An underwater motor drives its propeller directly. This shaft carries the armature and takes the propeller's thrust.

Distances run aft from the rear face of the front ball bearing:
- Front bearing: 10 mm bore, from 0 forward to -8.
- Laminated core, pressed on a knurl that runs from 81 to 111, bore 11.94 mm: 66 to 196.
- Commutator, pressed on, bore 11.92 mm: 228 to 257.5.
- Thrust washer, 12.2 mm bore: front face at 259. It must stop the shaft from moving aft under a 50 N preload.
- Plain bush, 12 mm bore: 263 to 283.
- Two lip seals for a 12 mm shaft: 285 to 299.
- Propeller: 12.1 mm bore, driven by a 4 mm cross pin at 316.
- M10 locknut on a washer: 341 to 354.

Loads: 6.2 Nm at about 1,450 rpm and 356 N forward. The rear end enters bush and seals first at assembly, and runs in fresh water. One shaft per motor makes 30,000 a year.

Seals, bush, core and propeller all suit one diameter, so the shaft is 12 mm bar ground to 11.96 mm over most of its 366 mm. It is 304 stainless, because rust under the seal lips would soon cut them. After grinding, a straight knurl is rolled from 81 to 111 mm, with 36 ridges that stand up to 12.1 mm. The plain bar is only 0.02 mm over the core's bore, so a core punched that much too wide would have no grip on it; the ridges would still bite 0.07 mm deep all round.

The stress from torque is highest where the cross pin passes. With the 3.98 mm hole taken out of the section, 6.2 Nm gives about 26 MPa. The hole is slightly under the pin's size, so the pin is pressed in.

At the front the shaft steps down to 10.01 mm, a light press in the bearing. The shoulder takes the thrust: 356 N on 34 mm² is 11 MPa.

A groove 11.5 mm in diameter and 1.1 mm wide, at 259 mm, takes a standard circlip that holds the thrust washer.

The rear end is turned to 10 mm for the M10 thread, with a relief 8 mm in diameter ahead of it. A 2 mm taper leads up to the full diameter, so the seal lips spread without being cut there. The cross pin's hole passes through both seals too, and sharp mouths would cut them. Both mouths are therefore rounded to a 0.5 mm radius, and polished before the shaft is fitted. That leaves the pin almost 10 mm of hole to grip.

The model, in CadQuery:

```python
"""Armature shaft. z runs forward, and the front bearing's rear face is at z = 136: a distance aft of it is 136 - z."""

import cadquery as cq

SPINDLE_D, SPINDLE_AFT, SPINDLE_NECK, SPINDLE_FORE, DRIVE_PIN_Z = 11.96, -220, -204, 146, -180
BUSH_SEAT = -130
NOSE_BEARING_Z = 136
SPINDLE_GROOVE = (11.5, BUSH_SEAT + 7, 1.1)
KNURL, KNURL_D, KNURL_RIDGES = (25, 55), 12.1, 36
MOUTH_R = 0.5  # polished too, for the seal lips


def turned(*profile):
    """A profile of (diameter, z), revolved about z from the y side, so that its seam misses the cross pin's hole."""
    return cq.Workplane("YZ").polyline([(d / 2, z) for d, z in profile]).close().revolve(360, (0, 0), (0, 1))


groove_d, groove_z, groove_w = SPINDLE_GROOVE
shaft = turned((0, SPINDLE_AFT), (8, SPINDLE_AFT), (10, SPINDLE_AFT + 1), (10, SPINDLE_NECK - 2.5), (8, SPINDLE_NECK - 2.5), (8, SPINDLE_NECK),
               (10, SPINDLE_NECK), (SPINDLE_D, SPINDLE_NECK + 2), (SPINDLE_D, NOSE_BEARING_Z), (10.01, NOSE_BEARING_Z), (10.01, SPINDLE_FORE - 0.5),
               (9, SPINDLE_FORE), (0, SPINDLE_FORE))

drive_pin_hole = cq.Workplane("YZ", origin=(0, 0, DRIVE_PIN_Z)).circle(3.98 / 2).extrude(7, both=True)
groove = cq.Workplane("XY", origin=(0, 0, groove_z)).circle(13 / 2).circle(groove_d / 2).extrude(groove_w)

# Straight ridges, rolled after grinding, for the core
knurl = cq.Workplane("XY", origin=(0, 0, KNURL[0])).polarArray(KNURL_D / 2 - 0.5, 5, 360, KNURL_RIDGES).rect(1, 0.5).extrude(KNURL[1] - KNURL[0])

# The hole's two mouths are the only edges that are neither lines nor circles
result = shaft.cut(drive_pin_hole).cut(groove).union(knurl).edges("%BSPLINE").fillet(MOUTH_R)
```
